Hang a small laser scanner under a steel floor so that only its round head looks out above. The scanner weighs 170 g, and its body is 56 mm square.

Datum: the floor's underside, on the scanner's axis; x points out of the vehicle. The body's lower face is 34 mm below the datum and has M4 threads, 8 mm deep, at x ±12, y ±18. The floor is 3 mm thick with M3 threads at x ±13, y ±46. The lead leaves the body on its inward side, towards −x.

Our fitters take scanner and bracket out together, downward, through an opening in the base plate that is 124 mm wide in y. All screws must be reached from below. It rides at 1 m/s over floor joints, in the dry. Two per vehicle make 200 a year.

A top-hat strip holds the scanner from below and needs only a laser cut and four bends, with no welding. I use 2 mm DC01, zinc plated.

The hat is 34 mm deep inside, so the scanner's lower face rests on it at the right height. It is 64 mm wide inside, which leaves 4 mm on each side of the body. Over its feet it measures 112 mm and passes the 124 mm opening with 6 mm to spare on each side.

The strip is 44 mm long in x and open at both ends, so the lead leaves without a cut-out. Four 4.5 mm holes take the scanner's screws and four 3.4 mm holes take the floor's. The foot holes lie 12 mm outside the hat's walls, where a key reaches them from below.

CAD program (CadQuery, mm):

```python
"""Scanner bracket, drawn upside down: the origin is the datum on the floor's underside, and z points down."""

import cadquery as cq

SKIN = 2
BEND_R = 2
SCANNER_FIX = (26, 92)
SCANNER_BOX = 56
SCANNER_DROP = 37
SCANNER_PITCH = (24, 36)
SCANNER_FLOOR_T = 3
CLEAR = {3: 3.4, 4: 4.5, 5: 5.5, 6: 6.6, 8: 9}


def hat(half, top, foot):
    """Sharp-cornered outline of a top-hat section with that inner half width and height, its feet on 0."""
    wall = half + SKIN
    end = half + SKIN / 2 + foot
    right = [(half, top), (half, 0), (end, 0), (end, SKIN), (wall, SKIN), (wall, top + SKIN)]
    return right + [(-y, z) for y, z in reversed(right)]


def make_scanner_bracket():
    half, top = SCANNER_BOX / 2 + 4, SCANNER_DROP - SCANNER_FLOOR_T

    def bends(*heights):
        """Picks the bend edges at those heights, leaving out the ends of the feet."""
        return lambda e: (
            abs(e.Center().y) < half + SKIN + 1
            and any(abs(e.Center().z - z) < 0.01 for z in heights)
        )

    return (
        cq.Workplane("YZ")
        .polyline(hat(half, top, 23))
        .close()
        .extrude(22, both=True)
        .edges("|X")
        .filter(bends(SKIN, top))
        .fillet(BEND_R)
        .edges("|X")
        .filter(bends(0, top + SKIN))
        .fillet(BEND_R + SKIN)
        .copyWorkplane(cq.Workplane("XY", origin=(0, 0, top + SKIN)))
        .rarray(*SCANNER_FIX, 2, 2)
        .hole(CLEAR[3])
        .copyWorkplane(cq.Workplane("XY", origin=(0, 0, top + SKIN)))
        .rarray(*SCANNER_PITCH, 2, 2)
        .hole(CLEAR[4])
    )


result = make_scanner_bracket()
```
